Piston for a double-acting cylinder, bore 63, with a rod on each side and air cushions at both ends. 12,000 a year.
- Datum: the rear rod's shoulder. The front rod's shoulder is 24 mm ahead of it. The two clamp the piston with 10.4 kN through an 11.96 mm stud. Both rods are 19.97 mm, and a chamfer leaves each shoulder 19.33 mm across; this part must align the front one.
- An O-ring 13x1.5 seals under the rear shoulder.
- The covers' stop faces are 74 mm apart; stroke 50 to 51 mm.
- At each end a lip seal for a 25 mm spear lies 1.5 mm behind the stop face and must be engaged over at least 18 mm. A bush blocks the way 27 mm behind that face.
- Piston seal 63 x 53 x 4; wear ring 1.5 thick, 8 wide.
- Air load 2.8 kN.

The rear shoulder bears only outside the O-ring's recess, on 87 mm², so the clamping load makes 119 MPa. That calls for 6061-T6. Forging forms both spears with the disc, and turning finishes it all over.

The spears are 25 mm across and reach 22.5 mm past the rod shoulders. Each works in its seal for about 20 mm and stops at least 4 mm short of the bush. The disc's front face stands back 0.5 mm, so the stroke is 74 - 23.5 = 50.5 mm.

The front spear's 20 mm bore centres the front rod. The rear one is 20.2 mm, so that only the stud centres the rear rod. The O-ring recess is 1.15 mm deep, a 23% squeeze. The 62.2 mm rim stays 0.4 mm clear of the bore.

CAD program (CadQuery, mm):

```python
"""Piston. z = 0 is midway between the rod shoulders: the rear one, the datum, bears at z = 12, the front one at z = -12."""

import cadquery as cq

BORE = 63
STROKE = 50
TUBE_L = 91
BREAK = 0.5
SPIGOT_L = 8.5
PISTON_D, PISTON_W = 62.2, TUBE_L - 2 * SPIGOT_L - STROKE
OVERSTROKE = 0.5  # the front face stands back, which puts the stroke in the middle of its +1/0 band
SPEAR_D, SPEAR_L, SPEAR_TIP_D, SPEAR_LEAD = 25, 22.5, 23.4, 1.5
SEAL_GROOVE_D, SEAL_GROOVE_W, SEAL_GROOVE_Z = 53, 4.5, -8.5
WEAR_GROOVE_D, WEAR_GROOVE_W, WEAR_GROOVE_Z = 59.7, 8.3, 0
REAR_SOCKET_D, GLAND_D, GLAND_L = 20.2, 16.2, 1.15  # the O-ring lies clear of the stud, and the rod's shoulder squeezes it
ROD_D = 20
STUD_M = 12


def turned(*profile):
    """A body of revolution about z, from (diameter, z) corners."""
    return (
        cq.Workplane("XZ")
        .polyline([(d / 2, z) for d, z in profile])
        .close()
        .revolve(360, (0, 0), (0, 1))
    )


def ring(inner, outer, z, width):
    return turned((inner, z), (outer, z), (outer, z + width), (inner, z + width))


face, tip, front = PISTON_W / 2, PISTON_W / 2 + SPEAR_L, OVERSTROKE - PISTON_W / 2
piston = turned(
    (STUD_M, -face), (ROD_D, -face), (ROD_D, BREAK - tip), (ROD_D + 2 * BREAK, -tip),
    (SPEAR_TIP_D, -tip), (SPEAR_D, SPEAR_LEAD - tip), (SPEAR_D, front),
    (PISTON_D - 2 * BREAK, front), (PISTON_D, front + BREAK),
    (PISTON_D, face - BREAK), (PISTON_D - 2 * BREAK, face),
    (SPEAR_D, face), (SPEAR_D, tip - SPEAR_LEAD), (SPEAR_TIP_D, tip),
    (ROD_D + 2 * BREAK, tip), (ROD_D, tip - BREAK), (ROD_D, face), (STUD_M, face),
)

result = (
    piston
    .cut(ring(0, REAR_SOCKET_D, face, SPEAR_L))  # the rear rod is centred by its stud alone
    .cut(ring(0, GLAND_D, face - GLAND_L, GLAND_L))
    .cut(ring(SEAL_GROOVE_D, BORE, SEAL_GROOVE_Z, SEAL_GROOVE_W))
    .cut(ring(WEAR_GROOVE_D, BORE, WEAR_GROOVE_Z, WEAR_GROOVE_W))
)
```
